Three spring contacts sit in cavities of a connector housing, and hot plastic is then moulded behind them. This part closes one cavity so that none gets in. Measure from the housing's flat rear face, at the cavity's centre.

- Cavity mouth: 11.1 x 6.1 mm, corner radius 1.5 mm, narrowing inward by 0.5° a side.
- The neighbouring cavities are 13 mm away in the same row, or 8 mm away in the next row and 6.5 mm to the side, each with its own cover.
- An insulated core, 4.0 mm, leaves square to the face, 3.45 mm to one side of centre. Its insulation starts 1.5 mm inside.
- The contact's crimp barrel ends 2.5 mm inside. It is 4.6 mm high and centred on the core's height. The part should back it against a push of about 20 N when a blade enters.

The core is threaded through before crimping. Service reaches 90 °C, flame-retardant. Quantity: 150,000 a year.

Two joints have to keep melt out: one at the housing and one at the core. A plate, 12.8 x 7.8 x 2 mm, lies flat on the rear face and leaves 0.2 mm to its neighbours. Its bore is 3.8 mm and squeezes the 4.0 mm insulation, with a 0.3 mm lead-in for threading.

In front, a 2 mm peg presses into the cavity's mouth by 0.08 mm and holds the cover until it is buried. A 4 mm wide fork in the peg lets the core through. The prongs stand 0.5 mm behind the barrel and overlap it by 0.3 mm on each side. That is a narrow stop for the push, but a narrower fork would pinch the core.

PBT with 30% glass, V0, keeps its shape under the melt and at 90 °C. The part has no undercut, so a plain two-part injection mould makes it.

CAD program (CadQuery, mm):

```python
"""Cover. The housing's rear face is at y = 32, the cavity's centre at x = z = 0; the cavity lies toward -y."""

import cadquery as cq

PLAY, PRESS, CORNER_R = 0.2, 0.08, 0.5
POLE_PITCH, EARTH_OFFSET = 13, 8
CORE_D = 4
STRIP = 0.8
WIRE_LIFT = 1.05
FOLD_R = 2 * STRIP
LEAF_W = 5.8
BOX_W, BOX_H = LEAF_W + 2 * (FOLD_R + STRIP), 2 * FOLD_R + 3 * STRIP
FLOOR_X = STRIP - BOX_W / 2  # the inside of the back of the contact's crimp barrel
WIRE_X = FLOOR_X + WIRE_LIFT
NOSE_END = 32
FLOAT = 0.25
CAVITY_R = 1.5
CAVITY_W, CAVITY_H = BOX_W + 2 * FLOAT, BOX_H + 2 * FLOAT
COVER_T, SEAL_D, LEAD_IN, PEG_L = 2, 3.8, 0.3, 2
COVER_END = NOSE_END + COVER_T


def across(y):
    """The plane square to the y axis, about the cavity's centre; its normal points into the cavity."""
    return cq.Workplane("XZ", origin=(0, y, 0))


# a forked peg, tight in the cavity's mouth, backs its walls and the contact's barrel
peg = (
    across(NOSE_END)
    .rect(CAVITY_W + PRESS, CAVITY_H + PRESS)
    .extrude(PEG_L)
    .edges("|Y")
    .fillet(CAVITY_R)
    .faces("<Y")
    .edges()
    .chamfer(LEAD_IN)
)
slot = (
    across(NOSE_END)
    .center(-CAVITY_W / 2, 0)
    .slot2D(2 * (WIRE_X + PLAY + CAVITY_W / 2) + CORE_D, CORE_D)
    .extrude(PEG_L)
)
plate = (
    across(COVER_END)
    .rect(POLE_PITCH - PLAY, EARTH_OFFSET - PLAY)
    .extrude(COVER_T)
    .edges("|Y")
    .fillet(CORNER_R)
)
wire_hole = across(COVER_END).center(WIRE_X, 0).circle(SEAL_D / 2).extrude(COVER_T)
plate = (
    plate.cut(wire_hole)
    .faces(">Y")
    .edges(cq.selectors.RadiusNthSelector(-1))
    .chamfer(LEAD_IN)
)
cover = peg.cut(slot).union(plate)

result = cover
```
